Wanted: the side of a wheel fork for a machine that rolls inside pipe. Two of them hold one wheel.

Take the wheel's axle as the datum, with "out" towards the pipe wall. The wheel is 100 mm across, its hub is 45 wide, and it turns on a 12 mm bolt. For a larger pipe the same wheel must also fit 24 further out. The fork's ends are blocks 24 square and 45 long, centred 78 to each side of the axle, from 14 inwards to 10 outwards. The whole fork sits between two rails 57 apart, and it must slide in and out there after painting. Only the axle bolt's head and nut stand out further; the rails have open notches for them, 15 in radius round the axle.

The wheel brings 4 kN inwards, shared by both sides. Weather and grit; 160 a year.

The gap decides the thickness: (57 - 45)/2 leaves 6 mm a side, so I take 5 mm plate and keep 1 mm for paint and sliding. It is laser-cut S235, welded to the two end blocks.

The foot is a strip 24 mm high and 180 long that covers both blocks. In the middle the plate rises to 42 mm above the axle to hold two 12.5 mm holes, at 0 and 24. Above the outer one 11.7 mm of metal remains. With the wheel in its inner hole, the top edge stays 8 mm below the tread's crest. The top corners are rounded by 12 mm and reach 47.9 mm from the axle, which is 2.1 mm inside the tread's circle.

Each side carries 2 kN over 156 mm between the blocks' centres, so the middle sees 78 N m. With both holes taken out, the section has about 1,780 mm3, and the stress is 44 MPa. The bolt bears with 2,000/(12 x 5) = 33 MPa.

The model, in FreeCAD:

```python
"""Fork cheek."""

import FreeCAD as App
import Part
from FreeCAD import Vector

FORK_T = 5
STUD_X = 78
FORK_BLOCK = 24
FORK_TOP = -14


def holes(d, points):
    return [Part.makeCylinder(d / 2, FORK_T + 2, Vector(x, y, -FORK_T / 2 - 1)) for x, y in points]


def make_fork_cheek():
    end = STUD_X + FORK_BLOCK / 2
    outline = [
        (-end, FORK_TOP),
        (end, FORK_TOP),
        (end, FORK_TOP + FORK_BLOCK),
        (62, FORK_TOP + FORK_BLOCK),
        (24, 42),
        (-24, 42),
        (-62, FORK_TOP + FORK_BLOCK),
        (-end, FORK_TOP + FORK_BLOCK),
    ]
    points = [Vector(x, y, -FORK_T / 2) for x, y in outline]
    cheek = Part.Face(Part.makePolygon(points + points[:1])).extrude(Vector(0, 0, FORK_T))
    corners = [
        e for e in cheek.Edges
        if abs(e.CenterOfMass.y - 42) < 1e-3 and abs(e.Length - FORK_T) < 1e-3
    ]
    cheek = cheek.makeFillet(12, corners)
    return cheek.cut(holes(12.5, [(0, 0), (0, 24)]))  # the outer hole is for 559 mm pipe


result = make_fork_cheek()
Part.show(result)
```
